- Supports a thin ABS arm shell on the steel tube inside it, near a robot's wrist, so that the shell doesn't give or rattle when grabbed. It is bonded to both.
- Datum: the arm's axis.
- Shell inside, at this place: an ellipse, 30 mm up and down from the axis and 28 mm to each side. The shell comes in two halves that close sideways, with seams at top and bottom.
- Behind each seam lies a strip 24 mm wide and 2 mm thick.
- Tube: 25 mm square with corners rounded to 4 mm, on the axis, already welded to the arm at both ends and painted.
- A 3 mm lead runs along under the tube.
- Load: a hand's grip, about 50 N.
- Two per robot, 600 a year.

The tube is closed off at both ends by welding, so nothing can be threaded over it. The former is therefore a saddle: a slot, open below, drops over the tube and leaves a bond line. The open side is also the lead's way past.

The slot is 26 mm wide and ends 13 mm above the axis. Ordinary square tube may be 0.5 mm over size and paint adds up to 0.1 mm a face, 25.7 mm in all. A slot with only a thin bond line round a bare 25 mm tube, 25.16 mm wide, would be up to 0.54 mm too tight to drop on. On a smaller tube the adhesive fills the gap.

ABS bonds to the shell with the shell's own adhesive, and a flat shape is routed from sheet with no mould. A laser won't do: ABS this thick melts and chars, and its fumes contain hydrogen cyanide. A 6 mm cutter leaves 3 mm radii in the slot's corners, which clear the tube's rounder ones. At 10 mm thick it gives the glue a broad edge on shell and tube; 50 N is little for that.

The outline follows the shell's inside, less the glue, but is cut flat 24 mm above and below the axis. The seam strips' edges come in to about 24.6 mm there, so they pass with about 0.6 mm to spare. Some 11 mm of material remains over the tube to join the two legs.

The part in build123d (millimetres):

```python
"""Wrist former."""

import math
from bisect import bisect
from itertools import accumulate
from build123d import *

DRAFT = 2
GLUE = 0.16
ARM_WALL = 2
FOREARM = [(0, 36, 34, 34, 2, 2), (60, 36, 34, 34, 2, 2), (200, 34, 32, 32, 2, 2), (385, 31, 29, 29, 2, 2)]
FORMER_T = 10
WRIST_FORMER_AT = 300
FORMER_SPANS = (80, 48)
ARM_TUBE = 25
TUBE_ROOM = 1  # for a tube over size, its paint and the glue


def blend(rows):
    """A function of the run along the rows that passes through them and never overshoots, and the run at each row."""
    steps = [math.hypot(b[0] - a[0], max(abs(b[1] - a[1]), abs(b[2] - a[2]))) for a, b in zip(rows, rows[1:])]
    rates = [[(v - u) / h for u, v in zip(a, b)] for a, b, h in zip(rows, rows[1:], steps)]
    slopes = [rates[0], *([2 * p * q / (p + q) if p * q > 0 else 0 for p, q in zip(a, b)] for a, b in zip(rates, rates[1:])), rates[-1]]
    runs = [0, *accumulate(steps)]

    def row(s):
        k = min(max(bisect(runs, s) - 1, 0), len(steps) - 1)
        t, h = (s - runs[k]) / steps[k], steps[k]
        return [(1 + 2 * t) * (1 - t) ** 2 * a + t * (1 - t) ** 2 * h * p + t * t * (3 - 2 * t) * b + t * t * (t - 1) * h * q for a, b, p, q in zip(rows[k], rows[k + 1], slopes[k], slopes[k + 1])]
    return row, runs


def half(table, side):
    """Rows (station, half width, depth, fullness) of a table's first (0) or second (1) half."""
    return tuple((r[0], r[1], r[2 + side], r[4 + side]) for r in table)


def rim_point(row, turn):
    """A point of a section across X, from +Y (turn 0) over +Z to -Y (turn 180)."""
    x, wide, deep, n = row
    c, s = math.cos(math.radians(turn)), math.sin(math.radians(turn))
    r = (abs(c) ** n + abs(s) ** n) ** (-1 / n)
    return Vector(x, wide * r * c, deep * r * s)


def skin_point(row, run, turn, out=0):
    """The point so far outside the skin, with draft toward Z, and the skin's normal there."""
    along = rim_point(row(run + 1), turn) - rim_point(row(run - 1), turn)
    across = rim_point(row(run), turn + 0.5) - rim_point(row(run), turn - 0.5)
    point, normal = rim_point(row(run), turn), across.cross(along).normalized()
    return point + normal * out - Vector(normal.X, normal.Y) * (point.Z * math.tan(math.radians(DRAFT))), normal


def run_at(rows, station):
    """The run at which the rows reach a station."""
    row, runs = blend(rows)
    low, high = 0, runs[-1]
    for _ in range(40):
        low, high = ((low + high) / 2, high) if row((low + high) / 2)[0] < station else (low, (low + high) / 2)
    return low


def inner_outline(table, station, wall):
    """The face inside both halves at a station, a bond line from their walls: the first half toward +X."""
    sides = [[skin_point(blend(rows)[0], run_at(rows, station), 9 * k, -wall - GLUE)[0] for k in range(21)] for rows in (half(table, 0), half(table, 1))]
    wide = min(points[0].Y for points in sides)
    return Face(Wire([Edge.make_spline([(0, wide), *((way * p.Z, p.Y) for p in points[1:-1]), (0, -wide)]) for way, points in zip((1, -1), sides)]))


table = FOREARM
station = WRIST_FORMER_AT + FORMER_T / 2
slot_end = ARM_TUBE / 2 + TUBE_ROOM / 2
between_strips = FORMER_SPANS[1]

outline = inner_outline(table, station, ARM_WALL)
with BuildPart() as plate:
    with BuildSketch():
        add(outline)
        Rectangle(100, between_strips, mode=Mode.INTERSECT)
        with Locations((0, slot_end)):
            Rectangle(ARM_TUBE + TUBE_ROOM, 100, align=(Align.CENTER, Align.MAX), mode=Mode.SUBTRACT)
    extrude(amount=FORMER_T)

result = plate.part
```
